This part closes the far end of a robot's beam and stops the carriage if it runs past its travel.

Datum: the middle of the beam tube's top face.

- Beam: welded steel tube, 150 mm wide and 100 mm high, open at the end.
- Sheet covers run along both sides of the beam. Their outer faces are 193 mm apart and their tops 73 mm above datum. The end should finish flush with them.
- Two urethane buffers, 25 mm across, with M6 studs 7.5 mm long, stand 13 mm each side of the middle and 60 mm above datum, facing the carriage.
- A runaway carriage of 40 kg at 1 m/s puts about 2.5 kN on the two together.
- Painted with the beam. Five a year.

One plate can do all three jobs: close the tube, finish the covers and hold the buffers. I cut it from 10 mm S235 by laser and weld it to the tube's end. It is 193 mm wide and runs from the tube's underside to 73 mm above its top, so it lies flush with the covers. The corners have a 3 mm radius.

The buffers push on the part that stands up above the tube: 2,500 × 60 = 150 N m at the tube's top edge. If the load spreads at 45 degrees it works on about 146 mm of width, where the section modulus is 2,430 mm³. That gives 62 MPa, well below yield, without ribs that would get in the carriage's way.

Ten millimetres also takes the whole 7.5 mm stud in a tapped hole, so the buffers screw straight in without nuts.

CAD program (OpenSCAD, mm):

```openscad
// Idler end.

$fn = 96;

COVER_T = 1.5;
BEAM_W = 150;
BEAM_H = 100;
BEAM_END_T = 10;
COVER_TOP = 73;
COVER_POST = 20;
COVER_Y = BEAM_W / 2 + COVER_POST + COVER_T;
X_BUFFERS = [[-13, 60], [13, 60]];
BUFFER_HOLE_D = 6;
CORNER_R = 3;

// An outline with rounded corners.
module rounded_oblong(u, v, radius) {
    offset(r = radius)
        offset(delta = -radius)
            translate([u[0], v[0]])
                square([u[1] - u[0], v[1] - v[0]]);
}

// The profile lies in the YZ plane and is extruded along x.
rotate([90, 0, 90])
    linear_extrude(height = BEAM_END_T)
        difference() {
            rounded_oblong([-COVER_Y, COVER_Y], [-BEAM_H, COVER_TOP], CORNER_R);
            for (p = X_BUFFERS)
                translate(p)
                    circle(d = BUFFER_HOLE_D);
        }
```
